Cables of 4 to 12 mm lie in a plastic lower jaw with a 120-degree vee, 12 mm wide and 3.5 deep. This is the upper jaw that presses them down, and 12,000 are needed each year. Two M3 studs, 22 mm apart, rise 15.8 mm above the lower jaw's top face, one on each side of the cable. Lock nuts 4 mm high pull on them with 90 N each. The installer fits it with the cable already in place, in a dry room, and has no second part to choose from.

One piece has to suit jackets from 4 to 12 mm, so I give it a vee and let it be fitted either way up. With the vee arching over the cable it takes 7 to 12 mm. Turned over, the vee points down and presses on the small ones.

Thin jackets load it worst, because the vee's tip then presses at the middle: 90 × 11 Nmm over 12 × 2² / 6 = 8 mm³ is 124 MPa. So it is 2 mm DC01, taken to yield at 140, the least to count on, which leaves a margin of only 1.13; it is stamped in a progressive die and black zinc plated.

It is 31 x 12 mm with 3.4 mm holes and 1.5 mm corner radii to spare fingers and fibres. On a 12 mm cable, strap and nut end about 13 mm above the lower jaw, so the studs still stand through.

The part in CadQuery (millimetres):

```python
"""Clamp strap. Upper jaw of a cable clamp."""

from math import cos, radians, tan
import cadquery as cq

CLEAR_M3 = 3.4
CLAMP_L = 31
CLAMP_W = 12
STUD_X = 11
VEE_X, VEE_ANGLE = 6, 30
VEE = VEE_X * tan(radians(VEE_ANGLE))
STRAP_T, STRAP_R = 2, 1.5  # every bend has an inside radius of one thickness
SIDES = (-1, 1)

m = STRAP_T / 2
foot = m * tan(radians(VEE_ANGLE / 2))
peak = m / cos(radians(VEE_ANGLE))

# The bent section, with sharp bends
strap = (
    cq.Workplane("XZ")
    .polyline([
        (-CLAMP_L / 2, 0),
        (-VEE_X + foot, 0),
        (0, m + VEE - peak),
        (VEE_X - foot, 0),
        (CLAMP_L / 2, 0),
        (CLAMP_L / 2, STRAP_T),
        (VEE_X + foot, STRAP_T),
        (0, m + VEE + peak),
        (-VEE_X - foot, STRAP_T),
        (-CLAMP_L / 2, STRAP_T),
    ])
    .close()
    .extrude(CLAMP_W / 2, both=True)
)

# Inside of the bends: top of the feet, underside of the peak
strap = (
    strap.edges("|Y")
    .edges(cq.selectors.BoxSelector((-STUD_X, -1, m), (STUD_X, 1, m + VEE)))
    .fillet(STRAP_T)
)

# Outside of the bends: underside of the feet, top of the peak
strap = (
    strap.edges("|Y")
    .edges(cq.selectors.BoxSelector((-STUD_X, -1, -m), (STUD_X, 1, m)))
    .fillet(2 * STRAP_T)
    .edges("|Y").edges(">Z")
    .fillet(2 * STRAP_T)
)

# Rounded ends and stud holes
strap = strap.edges("|Z").fillet(STRAP_R)
holes = (
    cq.Workplane("XY")
    .pushPoints([(s * STUD_X, 0) for s in SIDES])
    .circle(CLEAR_M3 / 2)
    .extrude(STRAP_T)
)

result = strap.cut(holes)
```
